Wanted: the toothed ring of a worm wheel, 20,000 a year, for a shop without worm hobs. The hardened steel worm has one right-hand start, an axial module of 1.5 and 20 degree flanks. It is 18.7 mm over the tips and 13.6 mm at the root, and its axis crosses the wheel's at 30 mm. The reduction is 30:1, and all the backlash is in the worm. The ring sits on an iron hub with a 31.06 mm seat, 12 mm wide, against a 34 mm collar. A straight knurl on the seat, 4.5 mm long and near the collar, bites into the ring's plain bore and carries the torque when the oil is hot. Hub and ring together go into the housing through a 47 mm bore. At peak the wheel gives 20 N m, which is 890 N at its 22.5 mm pitch radius, while the worm slides past at about 2.4 m/s in hot oil.

Sliding at 2.4 m/s against hard steel calls for phosphor bronze. It comes as cast tube, since the middle would only be turned away. The outside is 46.4 mm, so that the wheel passes the 47 mm bore.

A throat of 7.1 mm radius about the worm's axis clears the worm's root by 0.3 mm. The thirty gaps follow the form that a hob would leave, so the worm touches each flank along a line. Without a hob they are milled one after another on an indexer, and their roots are fully round at 0.8 mm, which suits a ball mill.

The flanks are eased by 0.015 mm toward both faces, so a small error in alignment doesn't put the load on an edge. Under the gaps 4.6 mm of bronze remains to hold the press fit. Chamfers of 0.5 mm at the bore help the ring on to its seat.

The part in FreeCAD (millimetres):

```python
"""Wheel rim. A throated wheel. There is no worm hob, so its gaps are milled to the hobbed form; it is pressed on, not cast on"""

import math
import FreeCAD as App
import Part
from FreeCAD import Vector

CENTRES = 30
LEAD_IN = 0.5
MODULE, TEETH, PRESSURE_ANGLE = 1.5, 30, 20  # in the worm's axial section; one start, right hand
WHEEL_PITCH_R = TEETH * MODULE / 2
WORM_TIP_D, WHEEL_TIP_D, THROAT_D, TIP_CLEARANCE = 18.7, 46.4, 45.8, 0.3  # the wheel passes the 47 mm bearing bore
THROAT_R = CENTRES - THROAT_D / 2  # about the worm's axis
WORM_ROOT_D = 2 * (THROAT_R - TIP_CLEARANCE)
ROOT_ROUND, CROWN = 0.8, 0.015  # the wheel's roots are fully round, and its flanks are eased toward both faces
RIM_W = 12
RIM_BORE = 31
RIM_CHAMFER = 0.5


def tan(degrees):
    return math.tan(math.radians(degrees))


def polar(r, degrees):
    return r * math.cos(math.radians(degrees)), r * math.sin(math.radians(degrees))


def thread_half(r):
    """Half the thickness of a thread without backlash, at that radius; the round of the wheel's root just meets its tip."""
    return ROOT_ROUND * math.cos(math.radians(PRESSURE_ANGLE)) + (WORM_TIP_D / 2 - r) * tan(PRESSURE_ANGLE)


def flank_point(z, side, depth):
    """The point of the wheel's gap on +x that the thread touches as it rolls through, z from the middle of the face.
    depth runs from 0, above the tips, down the flank to 1, and round the root to 2."""
    if depth <= 1:
        top = math.hypot(WORM_ROOT_D / 2 - TIP_CLEARANCE, z)
        r, lean = top + depth * (WORM_TIP_D / 2 - top), PRESSURE_ANGLE
        half = thread_half(r)
    else:
        lean = 90 - (90 - PRESSURE_ANGLE) * (2 - depth) * (0.3 + 0.7 * depth)
        half, rise = polar(ROOT_ROUND, lean)
        r = WORM_TIP_D / 2 + rise - polar(ROOT_ROUND, PRESSURE_ANGLE)[1]
    below = math.sqrt(r * r - z * z)
    along = MODULE / 2 * math.asin(z / r) + side * (half + CROWN * (2 * z / RIM_W) ** 2 * min(1, 2 - depth))
    slope = -side * tan(lean) * below / r - MODULE / 2 * z / r**2
    x = CENTRES - below
    y = (x - WHEEL_PITCH_R) / slope  # the flank's normal passes through the pitch point
    turn = App.Rotation(Vector(0, 0, 1), math.degrees((along - y) / WHEEL_PITCH_R))
    return turn.multVec(Vector(x, y, z))


def spline(points):
    curve = Part.BSplineCurve()
    curve.interpolate(Points=points, Parameters=[float(k) for k in range(len(points))])
    return curve.toShape()


def wheel_gap():
    """One gap, lofted across the face: it wraps the worm, which touches it along a line."""
    down = [k / 6 for k in range(7)]
    runs = [[(-1, d) for d in down], [(-1, 1 + d) for d in down[:-1]] + [(1, 2 - d) for d in down], [(1, d) for d in down[::-1]]]
    sections = []
    for z in ((RIM_W + 0.4) * k / 12 for k in range(-6, 7)):
        points = [[flank_point(z, *at) for at in run] for run in runs]
        curves = [spline(p) for p in points]
        lid = Part.LineSegment(points[-1][-1], points[0][0]).toShape()
        sections.append(Part.Wire(curves + [lid]))
    return Part.makeLoft(sections, True, False, False, 8)


bore, tip, z = RIM_BORE / 2, WHEEL_TIP_D / 2, RIM_W / 2
half = [(bore, z - LEAD_IN), (bore + LEAD_IN, z), (tip - RIM_CHAMFER, z), (tip, z - RIM_CHAMFER)]
profile = [Vector(r, 0, h) for r, h in half + [(r, -h) for r, h in half[::-1]]]
gap = wheel_gap()
rim = Part.Face(Part.makePolygon(profile + profile[:1])).revolve(Vector(0, 0, 0), Vector(0, 0, 1), 360)
rim = rim.cut(Part.makeTorus(CENTRES, THROAT_R))
rim = rim.cut([gap.rotated(Vector(0, 0, 0), Vector(0, 0, 1), k * 360 / TEETH) for k in range(TEETH)])

result = rim
Part.show(result)
```
